- Fixed foot of a floor-standing robot arm. It carries the first turning axis and lets the cables in from behind. 300 a year.
- Datum: underside, on the turning axis; x forward, z up.
- Footing plate: four M16 threads on a 300 mm square; two 8 mm pins at (±113, −155), 12 high.
- Gearbox output, face at z 120: 140 mm spigot, 3 deep; six M14 threads on a 96 mm circle at 0°, ±40°, 180° and 180° ± 40°, reached from below; 8 mm pin at radius 56, bearing 20°.
- Turning column: 318 across, underside at z 193. Its zero notch, 4 wide, is at bearing −90°. Two cable loops, 30 and 20 thick, roll below it at radius 124; M5 tie saddles hold their lower ends at bearings ±134° and ±146°.
- Upright 18 mm stop pin at x −182: seat at z 140, 30 deep.
- Cable box plate: vertical face at x −203; M6 at y ±108, z 36 and 98; M6 earth screw at y −108, z 67.
- Grease drain of the gearbox: M10 × 1 elbow on the axis, from below; 8 mm hose at z 85, bearing 160°; M16 × 1.5 union at x −160, z 85, on a seat at y 119.
- Loads: 1,110 N m tilting, 1,029 N m twisting. Dust and splashes.

The gearbox needs a stiff seat in the middle, with a ring-shaped room round it for the cables. That makes a pedestal inside a drum, which two sand cores can form. Grey iron is cheap to pour at 300 a year, stiff, and damps vibration.

The pedestal is 156 mm outside and 136 inside. The tilting moment stresses it to 1,110 N m / 157,000 mm³ = 7 MPa, so stiffness decides. Below z 72 it spreads to about 206 mm, which leaves less of the 18 mm floor free to bend. The M14 heads clamp 20 mm of metal from below.

The drum's wall is about 10 mm. A duct leads back to the box face, and a boss on its roof holds the stop pin. The foot is 350 mm square and is relieved by 4 mm between four corner pads, so only the pads need to lie flat. Six 9 mm holes drain the cable room.

The part in CadQuery (millimetres):

```python
"""Base."""

import math
import cadquery as cq

CARRIER_1_Z = 120  # output face of reducer 1
DRAFT, STOCK = 1.5, 3  # degrees on sand faces; machining stock on castings
LEAD = 0.5  # lead-in chamfer of seats and spigots
DOWEL_GRIP = 0.02  # a dowel is this much over the hole that keeps it
CLEAR = {14: 15.5, 16: 18}
DRILL_POINT = 140
NOTCH = 4

RV40_CARRIER, RV40_OUT_PCD, RV40_OUT_SPREAD, RV40_OUT_SCREW = 140, 96, 40, 14
CARRIER_PILOT = 3  # depth of the recess that centres a carrier
CARRIER_DOWEL = (8, 20)
FOOT_PIN = 8
LOOP_RADIUS, LOOP_TIES = 124, (134, 146)  # the sheaths' circle round axis 1; bearings at which each end is tied down
FOOT, FOOT_HEIGHT, FOOT_CORNER, FOOT_PAD, FOOT_RELIEF, BASE_PARTING = 350, 28, 25, 74, 4, 12
FOOT_BOLTS, FOOT_SEAT, FOOT_DOWELS = 300, 26, ((-113, -155), (113, -155))  # M16 on a square; their seats; 8 H7 dowel holes
DRUM, DRUM_HEIGHT, DRUM_WALL, BASE_FLOOR = 322, 190, 12, 22
PEDESTAL, PEDESTAL_WALL, PEDESTAL_TOP = 156, 10, 20
PEDESTAL_FOOT, PEDESTAL_KNEE = 206, 72  # below this height it spreads in a cone, so that little floor is left to bend
DUCT_END, DUCT_WIDTH, DUCT_TOP, DUCT_WALL = -203, 240, 122, 12
DUCT_MOUTH = (190, 26, 108)  # width, from and to height
STOP_X, STOP_SEAT, STOP_BOSS = -182, 140, (48, 56)  # stop of axis 1: a mild steel pin in a polyurethane sleeve, which bends in a crash and is then changed
STOP_PIN = 18
STOP_SLEEVE = (32, 50)
DRAIN_DROP, DRAIN_BEARING, DRAIN_HOSE, DRAIN_X = 15, 160, 8, -160  # a hose leads the grease of axis 1 to a plug in the duct's far side
ZERO_FLAT, ZERO_FROM, ZERO_NOTCH_FROM = 157, 148, 161  # the flat for the zero notch: from axis 1, and its lower edge; the notch's round end
BOX_Z = 89
BOX_MOUNT = tuple((y, z) for y in (-108, 108) for z in (36, 98))
BASE_EARTH_AT = (-108, BOX_Z - 22)  # the base's own earth screw
DRAIN_Z = CARRIER_1_Z - PEDESTAL_TOP - DRAIN_DROP


def polar(radius, angle):
    return radius * math.cos(math.radians(angle)), radius * math.sin(math.radians(angle))


def corners(x, y):
    return (x, y), (-x, y), (-x, -y), (x, -y)


SADDLE_POINTS = [polar(LOOP_RADIUS, side * bearing) for side in (1, -1) for bearing in LOOP_TIES]
WEEP_POINTS = [polar(LOOP_RADIUS, a) for a in (40, 100, 160, -160, -100, -40)]
OUT_HOLES = [polar(RV40_OUT_PCD / 2, side + k * RV40_OUT_SPREAD) for side in (0, 180) for k in (-1, 0, 1)]


def rounded(width, height, radius):
    return cq.Sketch().rect(width, height).vertices().fillet(radius).reset()


def turned(*profile):
    """A (radius, z) profile revolved about z; a point's third number is its own corner radius."""
    shape = cq.Sketch().polygon([p[:2] for p in (*profile, profile[0])])
    for p in profile:
        if len(p) > 2:
            corner = cq.selectors.NearestToPointSelector((p[0], p[1], 0))
            shape = shape.reset().vertices(corner).fillet(p[2])
    return cq.Workplane("XZ").placeSketch(shape.reset()).revolve(360, (0, 0, 0), (0, 1, 0))


def pins(points, d, start, end):
    """Upright cylinders from one height to another."""
    return cq.Workplane("XY", origin=(0, 0, start)).pushPoints(points).circle(d / 2).extrude(end - start)


def blind_hole(d, depth, core, drilled):
    """A tapped or reamed hole down from z = 0, with the drilled hole below it."""
    r, c = d / 2, core / 2
    tip = c / math.tan(math.radians(DRILL_POINT / 2))
    return turned((0, -drilled - tip), (c, -drilled), (c, -depth), (r, -depth), (r, 0), (0, 0))


def base_outside():
    slope, r = math.tan(math.radians(1)), DRUM / 2
    # drum and duct
    top, length = DRUM_HEIGHT + STOCK, -DUCT_END + STOCK + 1
    drum = turned(
        (0, BASE_PARTING),
        (r + slope * (FOOT_HEIGHT - BASE_PARTING), BASE_PARTING),
        (r - slope * (top - FOOT_HEIGHT), top),
        (0, top),
    )
    duct = (
        cq.Workplane("XY", origin=(-length / 2, 0, BASE_PARTING))
        .rect(length, DUCT_WIDTH + 4)
        .extrude(DUCT_TOP - BASE_PARTING, taper=1)
        .edges(">Z and |X")
        .fillet(6)
    )
    base = (
        drum.union(duct)
        .edges(cq.selectors.BoxSelector((-150, -130, BASE_PARTING + 1), (-50, 130, DUCT_TOP + 2)))
        .fillet(5)
    )
    boss = (
        cq.Workplane("XY", origin=(DUCT_END + STOP_BOSS[0] / 2, 0, DUCT_TOP - 4))
        .placeSketch(rounded(*STOP_BOSS, 8))
        .extrude(STOP_SEAT + STOCK - DUCT_TOP + 4, taper=3)
        .faces(">Z")
        .edges()
        .fillet(2)
    )
    base = base.union(boss)
    # foot, with its fillet round the drum and its four pads
    plate = rounded(FOOT, FOOT, FOOT_CORNER)
    lower = cq.Workplane("XY").placeSketch(plate).extrude(BASE_PARTING - FOOT_RELIEF, taper=DRAFT).mirror("XY")
    foot = (
        cq.Workplane("XY")
        .placeSketch(plate)
        .extrude(FOOT_HEIGHT - BASE_PARTING, taper=DRAFT)
        .union(lower)
        .faces(">Z or <Z")
        .edges()
        .fillet(3)
        .translate((0, 0, BASE_PARTING))
    )
    base = base.union(foot)
    root = turned((0, -2), (r + 7, -2), (r + 7, 0), (r - 0.2, 0, 6), (r - 0.6, 8), (0, 8))
    base = base.union(root.translate((0, 0, FOOT_HEIGHT)))
    pad = (
        cq.Workplane("XY")
        .placeSketch(rounded(FOOT_PAD, FOOT_PAD, FOOT_CORNER - 0.5))
        .extrude(FOOT_RELIEF + STOCK + 4, taper=DRAFT)
        .mirror("XY")
    )
    at = (FOOT - FOOT_PAD) / 2 - 0.5
    for x, y in corners(at, at):
        base = base.union(pad.translate((x, y, FOOT_RELIEF + 4)))
    return base


def base_room():
    """The two cores: cable room with the duct, and the hollow under the pedestal."""
    wall, ped, foot, top = DRUM / 2 - DRUM_WALL, PEDESTAL / 2, PEDESTAL_FOOT / 2, CARRIER_1_Z + CARRIER_PILOT + STOCK
    width, low, high = DUCT_MOUTH
    start, end = DUCT_END + 18, -ped - 12
    passage = (
        cq.Workplane("YZ", origin=(start, 0, (DUCT_TOP + BASE_PARTING) / 2))
        .rect(DUCT_WIDTH - 2 * DUCT_WALL, DUCT_TOP - BASE_PARTING - 2 * DUCT_WALL)
        .extrude(end - start)
        .edges("|X")
        .fillet(8)
        .faces("<X")
        .edges()
        .fillet(4)
        .cut(cq.Workplane("XY").circle(LOOP_RADIUS).extrude(DRUM_HEIGHT))
    )
    mouth = (
        cq.Workplane("YZ", origin=(DUCT_END - 2 * STOCK, 0, (high + low) / 2))
        .rect(width, high - low)
        .extrude(24 + 2 * STOCK)
        .edges("|X")
        .fillet(10)
    )
    cable_room = turned(
        (0, top),
        (ped, top),
        (ped + 0.5, PEDESTAL_KNEE, 20),
        (foot, BASE_FLOOR, 8),
        (wall + 2, BASE_FLOOR, 8),
        (wall - 1, DRUM_HEIGHT + STOCK),
        (0, DRUM_HEIGHT + STOCK),
    )
    under, inner = CARRIER_1_Z - PEDESTAL_TOP - 2, foot - PEDESTAL_WALL - 1
    hollow = turned(
        (0, FOOT_RELIEF),
        (inner, FOOT_RELIEF),
        (inner, BASE_FLOOR - 2, 10),
        (ped - PEDESTAL_WALL, PEDESTAL_KNEE - 2, 30),
        (ped - PEDESTAL_WALL, under, 5),
        (0, under),
    )
    return passage.union(mouth).union(cable_room).union(hollow)


base = base_outside().cut(base_room())

# sole, rim and the duct's mouth
milled = STOCK + 0.5
base = base.cut(cq.Workplane("XY", origin=(0, 0, -milled)).rect(FOOT + 2, FOOT + 2).extrude(milled))
base = base.cut(cq.Workplane("XY", origin=(0, 0, DRUM_HEIGHT)).rect(DRUM + 2, DRUM + 2).extrude(milled))
base = base.cut(
    cq.Workplane("YZ", origin=(DUCT_END - milled - 1, 0, (DUCT_TOP + 8) / 2))
    .rect(DUCT_WIDTH + 6, DUCT_TOP + 8)
    .extrude(milled + 1)
)

# floor: weep holes drain the cable room; M5 for the saddles
base = base.cut(pins(WEEP_POINTS, 9, FOOT_RELIEF - 1, BASE_FLOOR + 1))
base = base.cut(pins(SADDLE_POINTS, 5, FOOT_RELIEF - 1, BASE_FLOOR + 1))

# pedestal: rim and pilot, carrier screws, drain and dowel
pilot, rim = RV40_CARRIER / 2, CARRIER_1_Z + CARRIER_PILOT
base = base.cut(
    turned(
        (0, CARRIER_1_Z),
        (pilot, CARRIER_1_Z),
        (pilot, rim - LEAD),
        (pilot + LEAD, rim),
        (PEDESTAL / 2 + 2, rim),
        (PEDESTAL / 2 + 2, rim + STOCK),
        (0, rim + STOCK),
    )
)
under = CARRIER_1_Z - PEDESTAL_TOP
for point in (*OUT_HOLES, (0, 0)):
    base = base.cut(pins([point], 26, under - 2, under))
base = base.cut(pins(OUT_HOLES, CLEAR[RV40_OUT_SCREW], under - 1, CARRIER_1_Z + 1))
base = base.cut(pins([(0, 0)], 10, under - 1, CARRIER_1_Z + 1))
dowel_d, dowel_depth = CARRIER_DOWEL[0] - DOWEL_GRIP, CARRIER_DOWEL[1] / 2 + 1
dowel_x, dowel_y = polar(RV40_OUT_PCD / 2 + 8, RV40_OUT_SPREAD / 2)
base = base.cut(
    blind_hole(dowel_d, dowel_depth, dowel_d - 0.2, dowel_depth + 1).translate((dowel_x, dowel_y, CARRIER_1_Z))
)

# foot: bolts and dowels
bolts = corners(FOOT_BOLTS / 2, FOOT_BOLTS / 2)
base = base.cut(pins(bolts, 34, FOOT_SEAT, FOOT_HEIGHT))
base = base.cut(pins(bolts, CLEAR[16], -1, FOOT_SEAT + 1))
foot_dowel = turned(
    (0, 0),
    (FOOT_PIN / 2 + LEAD, 0),
    (FOOT_PIN / 2, LEAD),
    (FOOT_PIN / 2, FOOT_HEIGHT + 1),
    (0, FOOT_HEIGHT + 1),
)
for x, y in FOOT_DOWELS:
    base = base.cut(foot_dowel.translate((x, y, 0)))

# stop of axis 1: seat, pin and its M6 screw
base = base.cut(pins([(STOP_X, 0)], STOP_SLEEVE[0] + 4, STOP_SEAT, STOP_SEAT + STOCK))
base = base.cut(pins([(STOP_X, 0)], STOP_PIN, DUCT_MOUTH[2] - 1, STOP_SEAT + 1))
base = base.cut(
    cq.Workplane("XZ", origin=(STOP_X, STOP_BOSS[1] / 2 + 1, STOP_SEAT - 8))
    .circle(3)
    .extrude((STOP_BOSS[1] - STOP_PIN) / 2 + 2)
)

# M6 for the box and the earth
box_hole = blind_hole(6, 11, 5, 14).rotate((0, 0, 0), (0, 1, 0), -90)
for y, z in (*BOX_MOUNT, BASE_EARTH_AT):
    base = base.cut(box_hole.translate((DUCT_END, y, z)))

# drain: hose hole in the pedestal, union in the duct's side
base = base.cut(
    cq.Workplane("YZ", origin=(PEDESTAL / 2 - PEDESTAL_WALL - 1, 0, DRAIN_Z))
    .circle(DRAIN_HOSE / 2 + 1)
    .extrude(PEDESTAL_WALL + 2)
    .rotate((0, 0, 0), (0, 0, 1), DRAIN_BEARING)
)
union_y = DUCT_WIDTH / 2 - 1
base = base.cut(cq.Workplane("XZ", origin=(DRAIN_X, union_y + STOCK, DRAIN_Z)).circle(13).extrude(STOCK))
base = base.cut(cq.Workplane("XZ", origin=(DRAIN_X, union_y + 1, DRAIN_Z)).circle(8).extrude(DUCT_WALL + 1))

# zero flat and its notch
flat_height = DRUM_HEIGHT + 2 - ZERO_FROM
base = base.cut(
    cq.Workplane("XZ", origin=(0, -ZERO_FLAT, ZERO_FROM + flat_height / 2)).rect(56, flat_height).extrude(2.5)
)
notch_length = DRUM_HEIGHT - ZERO_NOTCH_FROM + 1
base = base.cut(
    cq.Workplane("XZ", origin=(0, -ZERO_FLAT + 2, ZERO_NOTCH_FROM + notch_length / 2))
    .slot2D(notch_length + NOTCH, NOTCH, 90)
    .extrude(3)
)

result = base
```
